This housing holds a wrist drive's gear and must also let us measure its torque. Datum: the underside of the 8 mm mounting plate, z up.

- Plate: 74.3 opening, four M4 screws on an 86 circle.
- Output bearing: 70 × 12, lower face at −13, six M3 on a 57 circle.
- Fixed gear ring: 50 diameter, upper face at −41.5, six M3 on a 44 circle.
- Motor unit: 78 flange at −44.5, four M3 on a 70 circle; grease must not leak along these.
- Angle sensor, in front: M3 at x ±14, 40 ahead; 3 mm dowels at x ±6, 42.5 ahead.
- The gear cup turning inside is 35.3 across; its adapter, from −13 to −22, is 36.
- Rubber band, glued round the 78 case over the gauges: 21 wide, its middle at −28.5. It keeps grease in and dust out.

The gear ring's reaction is 5.4 N m rated, and an estimated 20 N m in a runaway, which must leave no permanent set. Strain gauges, 3.4 × 7.6 mm, need about 500 microstrain at 5.4 N m. 40 a year.

The torque has to pass through something thin enough to bend measurably. Between bearing and gear ring I leave only four struts, from −23 to −34, each 2 mm thick and 4 mm wide. Their flanks are straight for 8 mm, so a gauge fits.

At 5.4 N m each strut takes 36 N at 37 mm radius. Under the gauge, 3 mm from the strut's middle, that gives about 41 MPa, or 580 microstrain. At 20 N m the stress where the corner radius starts is about 200 MPa, and more at the corner. 6061 yields near 276 MPa, 7075 at 503, so it is 7075.

The body is turned from a billet, with a 70.02 bearing seat, a 50.02 gear seat and a 74 spigot for the plate. The recess behind the struts comes last, while the wall is still whole; the windows are then milled from four sides. The bore is 37 mm, clear of the cup, and of its adapter by 0.5 mm all round. The motor's threads are blind, to hold the grease; the rubber band closes the windows, and has 5 mm of wall to be glued to above and below them. Reamed dowel holes fix the sensor's gap.

CAD program (CadQuery, mm):

```python
"""Gear housing."""

import math
import cadquery as cq

SIDES = (-1, 1)  # towards -x, then +x
SPIGOT = (74, 3)
MOUNT_FLANGE = (96, 10)
MOUNT_R = 43
CASE_D = 78
CASE_BORE = 37
CAGE = (70, -23, -34)  # four struts carry the gear's reaction, and bend under it: bore, from, to
STRUT_W = 2  # 580 microstrain under the gauges at 5.4 N m
STRUT_R = 1.5
CAGE_H = CAGE[1] - CAGE[2]
CAGE_Z = (CAGE[1] + CAGE[2]) / 2
CASE_END = -44.5
BEARING = (20, 70, 12)  # crossed roller bearing
BEARING_Z = -13
OUTER_R = 28.5
SPLINE = (50, 6)  # strain wave set, size 14
SPLINE_R = 22
SPLINE_Z = -41.5
MOTOR_FLANGE_R = 35
READER_SCREWS = (40, 28)  # into the gear housing: ahead of the axis, pitch
READER_DOWELS = (42.5, 12)  # these set the reader's air gap
READER_DOWEL = (3, 20)
SLIP = 0.02  # added to the bearing and gear seats, taken off the dowel holes
LEAD_IN = 0.5
PITCH = {3: 0.5, 4: 0.7, 5: 0.8, 6: 1, 8: 1.25, 10: 1.5}


def polar(radius, angle):
    return radius * math.cos(math.radians(angle)), radius * math.sin(math.radians(angle))


def circle_of(radius, count, start=0):
    return [polar(radius, start + 360 * k / count) for k in range(count)]


def chamfered(profile):
    """The corners of a turned section, given as (diameter, z) or (diameter, z, chamfer), as (radius, z)."""
    plain, points = [cq.Vector(p[0] / 2, p[1]) for p in profile], []
    for k, (corner, given) in enumerate(zip(plain, profile)):
        if len(given) == 2:
            points.append(corner)
        else:
            points += [corner + (plain[j % len(plain)] - corner).normalized() * given[2] for j in (k - 1, k + 1)]
    return [(p.x, p.y) for p in points]


def turned(profile):
    return cq.Workplane("XZ").polyline(chamfered(profile)).close().revolve(360, (0, 0, 0), (0, 1, 0))


def tapped(d, depth):
    """A blind thread below z = 0, drilled three pitches deeper."""
    core, end = d - PITCH[d], depth + 3 * PITCH[d]
    return turned([(0, 0), (d, 0), (d, -depth), (core, -depth), (core, -end), (0, -end - 0.3 * core)])


MOUNT_HOLES = circle_of(MOUNT_R, 4, 45)
READER_HOLES, READER_DOWEL_HOLES = ([(s * pitch / 2, -ahead) for s in SIDES] for ahead, pitch in (READER_SCREWS, READER_DOWELS))
OUTER_HOLES = circle_of(OUTER_R, 6)
SPLINE_HOLES = circle_of(SPLINE_R, 6)
MOTOR_HOLES = circle_of(MOTOR_FLANGE_R, 4, 45)
FLANGE_THREAD = 7
GEAR_HOUSING_PROFILE = [
    (SPLINE[0] + SLIP, CASE_END, LEAD_IN), (CASE_D, CASE_END, 0.5), (CASE_D, -MOUNT_FLANGE[1]), (MOUNT_FLANGE[0], -MOUNT_FLANGE[1], 0.5), (MOUNT_FLANGE[0], 0, 0.5), (SPIGOT[0], 0), (*SPIGOT, LEAD_IN),
    (BEARING[1] + SLIP, SPIGOT[1], LEAD_IN), (BEARING[1] + SLIP, BEARING_Z), (47, BEARING_Z), (47, BEARING_Z - 1), (CASE_BORE, BEARING_Z - 1, LEAD_IN),
    (CASE_BORE, CAGE[1]), CAGE[:2], CAGE[::2], (CASE_BORE, CAGE[2]), (CASE_BORE, SPLINE_Z, LEAD_IN), (SPLINE[0] + SLIP, SPLINE_Z)]

housing = turned(GEAR_HOUSING_PROFILE)

# windows, on each side of each strut
windows = (
    cq.Workplane("XZ", origin=(0, -CASE_D / 4, CAGE_Z))
    .rarray(STRUT_W + CASE_D / 2, 1, 2, 1)
    .rect(CASE_D / 2, CAGE_H)
    .extrude(CASE_D / 2)
    .edges("|Y")
    .fillet(STRUT_R)
)
for k in range(4):
    housing = housing.cut(windows.rotate((0, 0, 0), (0, 0, 1), 90 * k))

housing = (
    housing.copyWorkplane(cq.Workplane("XY"))
    .pushPoints(MOUNT_HOLES)
    .hole(4)  # M4
    .copyWorkplane(cq.Workplane("XY"))
    .pushPoints(READER_HOLES)
    .hole(3)  # M3
    .copyWorkplane(cq.Workplane("XY"))
    .pushPoints(READER_DOWEL_HOLES)
    .hole(READER_DOWEL[0] - SLIP)
    .copyWorkplane(cq.Workplane("XY", origin=(0, 0, BEARING_Z)))
    .pushPoints(OUTER_HOLES)
    .hole(3, BEARING_Z - CAGE[1] + 1)  # M3
    .copyWorkplane(cq.Workplane("XY", origin=(0, 0, CAGE[2])))
    .pushPoints(SPLINE_HOLES)
    .hole(3, CAGE[2] - SPLINE_Z + 1)  # M3
)

# blind, so that no oil creeps out
thread = tapped(3, FLANGE_THREAD).val()
motor_threads = (
    cq.Workplane(cq.Plane((0, 0, CASE_END), (1, 0, 0), (0, 0, -1)))
    .pushPoints(MOTOR_HOLES)
    .eachpoint(lambda loc: thread.moved(loc), True)
)
for motor_thread in motor_threads.vals():
    housing = housing.cut(cq.Workplane(obj=motor_thread))

result = housing
```
